- Outer shell of a PCR cycler's lid, opened 100° by hand. 3,000 a year.
- Datum: hinge axis at mid-width; y forward, z up, lid shut.
- Deck: two knuckles 34 mm wide at x ±34, up to z 3, on a 2.5 mm pin; rim at z -4, front at y 154.
- Steel carrier inside, walls at x ±83.5, top of its floor at z -1; 3.9 mm tapping screws from below at (±55, 33.5), (±69, 133.5). It takes the clamping force and holds a platen at 105 °C.
- Through both sides: 10 mm pivots at (y 95.5, z 9.5), a 7 mm bar above them at z 30.5, 5 mm plungers at (123.3, 12.4). All are in place before the shell.
- Lever covers start at y 72.5; their rear corners dip as the lever rises.
- Side fins at x ±102.5 set the roofline: radius 465 mm, top at y 100.5, z 41.
- Open stop: a hood 14.8 mm wide inside, roof at z 15, y 20.5 to 31. A 50 N pull gives 308 N there.

The carrier takes the clamping force, so the shell only has to enclose, swing and stop. It is moulded in flame-retardant polycarbonate, which stays stiff near a 105 °C platen. Walls are about 2.5 mm, but the sides, drafted on both faces, thin from 3 mm under the roof to 1.9 mm at the rim.

The side openings for pivots, bar and plungers run down to the rim and widen on the way. The shell can then drop over fitted parts, and the mould needs no slides there. The hinge bore is likewise split into half-slots that open up and down in turn.

The lower rear edge is rounded at 4 mm about the hinge, so it turns without striking the deck. Two fins hang below the hinge and meet the hood's roof at 100°. The 308 N would bend them out of a thin wall, so they run forward under the roof to a cross rib 110 mm long.

At the rear the roof widens to x ±101.8 and covers the gaps beside the lid. These wings end 2 mm behind the lever's covers and are bevelled underneath, because the covers' corners swing below them.

The part in build123d (millimetres):

```python
"""Cover shell. The hinge axis lies at y 9.5, z 169.5 here, not at the origin."""

import math
from build123d import *

WALL, RIB, DRAFT, GAP = 2.5, 1.5, 0.7, 0.3
CROWN_Y, CROWN_Z, CROWN_R = 110, 210.5, 465  # one arc over fins, cover and handle
TOP_REAR_Y = 14
BLOCK_Y = 105
COVER_X = 86.8
DECK_CUPS = ((-55, -62), (55, -62))
HINGE = (9.5, 169.5)
HINGE_R = 4
HINGE_D = 2.5
RIM_Z = HINGE[1] - HINGE_R
OPEN, TAIL_L, TAIL_OFFSET, HOOD_Y = 100, 26, 15, (30, 43.5)
KNUCKLE_X, KNUCKLE_W, POCKET_XS, POCKET_W, POCKET_Z = 34, 34, (-69.5, 0, 69.5), 14, 175
COVER_TOP_Y, COVER_FRONT_Y, WING_X, WING_Y = 135, 163.5, 101.8, 80
PIVOT = (BLOCK_Y, 179)
CAM_R = 21
DETENT_R = 28
DETENT_ANGLE = 6
CARRIER_T = 2
CARRIER_X = 83.5
CARRIER_Z = 166.5
CARRIER_SCREWS = *DECK_CUPS, (-69, 38), (69, 38)
BAR_Z = PIVOT[1] + CAM_R
CUT, KEEP = Mode.SUBTRACT, Mode.INTERSECT


def sin(angle):
    return math.sin(math.radians(angle))


def cos(angle):
    return math.cos(math.radians(angle))


def tan(angle):
    return math.tan(math.radians(angle))


def polar(r, angle, about=(0, 0)):
    return about[0] + r * cos(angle), about[1] + r * sin(angle)


def side(x=0):
    return Plane.YZ.offset(x)


def level(z):
    return Plane.XY.offset(z)


def on_block(points):
    return [(x, BLOCK_Y + y) for x, y in points]


def crown(y):
    return y, CROWN_Z - CROWN_R + math.sqrt(CROWN_R**2 - (y - CROWN_Y) ** 2)


def patch(x0, x1, y0, y1, r=0):
    with BuildSketch() as sketch:
        with Locations(((x0 + x1) / 2, (y0 + y1) / 2)):
            Rectangle(abs(x1 - x0), abs(y1 - y0))
        if r:
            fillet(sketch.vertices(), r)
    return sketch.sketch


def pads(w, l, r=0, at=((0, 0),)):
    with BuildSketch() as sketch:
        with Locations(*at):
            add(patch(-w / 2, w / 2, -l / 2, l / 2, r))
    return sketch.sketch


def discs(d, at=((0, 0),)):
    with BuildSketch() as sketch:
        with Locations(*at):
            Circle(d / 2)
    return sketch.sketch


def outline(*points):
    with BuildSketch() as sketch:
        Polygon(*points, align=None)
    return sketch.sketch


def prism(sketch, plane, depth, angle=0, both=False):
    """The sketch extruded from the plane; with a draft angle it narrows as it goes."""
    solids = []
    for face in sketch.faces():
        with BuildPart() as part:
            extrude(face, abs(depth), dir=(0, 0, math.copysign(1, depth)), both=both)
            if angle:
                draft(part.faces().filter_by(Plane.XY, reverse=True), Plane.XY, angle * math.copysign(1, depth))
        solids.append(plane * part.part.solid())
    return Part(solids)


def across(sketch, half=200):
    return prism(sketch, side(), half, both=True)


def tapered(half, top, slope):
    """All between two side planes, +-half at the height top, that close in downward by slope degrees."""
    return prism(outline(*[(s * (half + dz * tan(slope)), top + dz) for s, dz in ((1, 50), (-1, 50), (-1, -90), (1, -90))]), Plane.XZ, 400, both=True)


DETENT = polar(DETENT_R, DETENT_ANGLE, PIVOT)


def pin_slot(x, width, way, reach):
    """Half a hinge bore, open upward (1) or downward (-1); alternate halves hold the pin."""
    r = HINGE_D / 2 + 0.08
    with BuildSketch() as profile:
        Circle(r)
        add(outline(polar(r, -2 * way), (r + reach * tan(2), way * reach), (-r - reach * tan(2), way * reach), polar(r, 180 + 2 * way)))
    return across(Pos(HINGE) * profile.sketch) & Pos(x, 0) * tapered(width / 2, HINGE[1], way)


def cover_lean():
    """Of the cover's rear face, which touches the round about the hinge."""
    dy, dz = Vector(crown(TOP_REAR_Y)).X - HINGE[0], crown(TOP_REAR_Y)[1] - HINGE[1]
    return math.degrees(math.atan2(dy, dz) + math.asin(HINGE_R / math.hypot(dy, dz)))


def cover_profile(inset):
    lean = cover_lean()
    top, foot = Vector(crown(COVER_TOP_Y)), Vector(COVER_FRONT_Y, RIM_Z)
    with BuildSketch() as sketch:
        with BuildLine():
            Polyline(crown(TOP_REAR_Y), polar(60, -90 - lean, crown(TOP_REAR_Y)), foot + (foot - top) / 2, top)
            RadiusArc(top, crown(TOP_REAR_Y), -CROWN_R)
        make_face()
        fillet(sketch.vertices().sort_by(Axis.Y)[-1], 5)
        if inset:
            offset(amount=-inset, kind=Kind.INTERSECTION)
    return sketch.sketch


def cover_recesses(grow):
    """The two bays for the deck's knuckles and the three pockets over the hinge pin."""
    with BuildPart() as part:
        for x in (-KNUCKLE_X, KNUCKLE_X):
            bay = across(outline((-5, 160), (TOP_REAR_Y + grow, 160), (TOP_REAR_Y + grow + 50 * tan(DRAFT), 210), (-5, 210)))
            add(bay & Pos(x, 0) * tapered(KNUCKLE_W / 2 + 0.25 + grow, RIM_Z, 4.5))
        for x in POCKET_XS:
            y, z = HINGE[0] + 1.6 + grow, 160 if grow else POCKET_Z
            add(across(outline((-5, z), (y, z), (y + 40 * tan(1), z + 40), (-5, z + 40))) & Pos(x, 0) * tapered(POCKET_W / 2 + grow, HINGE[1], 1))
    return part.part


def cover_slots(way):
    return [pin_slot(x + dx, width, way, 6) for x in POCKET_XS for dx, width in ([(0, POCKET_W)] if way > 0 else [(-13, 12.6), (13, 12.6)])]


def cover_tail():
    """Two fins under the hinge, whose front edges lie level when the cover is open. A cross rib takes their moment."""
    knee, y = polar(TAIL_OFFSET, 90 - OPEN, HINGE), HOOD_Y[1] + 2
    tip = polar(TAIL_L, -OPEN, knee)
    fin = across(outline(knee, tip, (13, tip[1]), (8, 167), (12.5, 167), (12.5, 190), (15, 199.5), (y, 204.8), (y, 189), (29, 189), (knee[0] + 0.3, 183)))
    rib = prism(pads(110, RIB, at=[(0, y)]), level(186), 18.8, -0.55)
    return [rib, *[fin & Pos(x, 0) * tapered(1.6, RIM_Z, 0.55) for x in (-4.9, 4.9)]]


bosses = on_block(CARRIER_SCREWS)
with BuildSketch() as heel:  # rounded so that it swings
    add(outline(HINGE, polar(8, 180 - cover_lean(), HINGE), (0, 160), (HINGE[0], 160)))
    add(discs(2 * HINGE_R, [HINGE]), mode=CUT)
with BuildSketch() as wing:
    add(cover_profile(0))
    add(discs(2 * (CROWN_R - WALL), [(CROWN_Y, CROWN_Z - CROWN_R)]), mode=CUT)
    y, z = crown(WING_Y)
    add(outline((0, 190), (y - 26, 190), (y, z - 0.5), (y, 220), (0, 220)), mode=KEEP)  # set back so that the lever's covers swing under it
with BuildPart() as part:
    add(across(cover_profile(0) - heel.sketch - patch(-20, 200, 100, RIM_Z)) & tapered(COVER_X, CROWN_Z, DRAFT))
    add(across(wing.sketch) & tapered(WING_X, CROWN_Z, DRAFT))
    room = (across(cover_profile(WALL) - outline((0, 100), (7, 100), (8.3, 175), (0, 175))) & tapered(CARRIER_X + GAP, CROWN_Z, -DRAFT)) - cover_recesses(WALL)
    add(room - prism(discs(7.8, bosses), level(CARRIER_Z + CARRIER_T), 45, -0.5), mode=CUT)
    add(cover_tail())
    add(cover_recesses(0), mode=CUT)
    add(cover_slots(1) + cover_slots(-1), mode=CUT)
    add([prism(discs(3.4, pair), level(CARRIER_Z + CARRIER_T), depth, 0.55) for pair, depth in ((bosses[:2], 34), (bosses[2:], 24))], mode=CUT)
    add(across(outline(*[(BLOCK_Y + y, z) for y, z in ((-8.5, 160), (8.5, 160), (5, BAR_Z + 4.5), (-5, BAR_Z + 4.5))])), mode=CUT)  # for pivots and bar
    add(across(Pos(DETENT) * outline((-3.6, -20), (3.6, -20), (3, 3), (-3, 3))), mode=CUT)

result = part.part
```
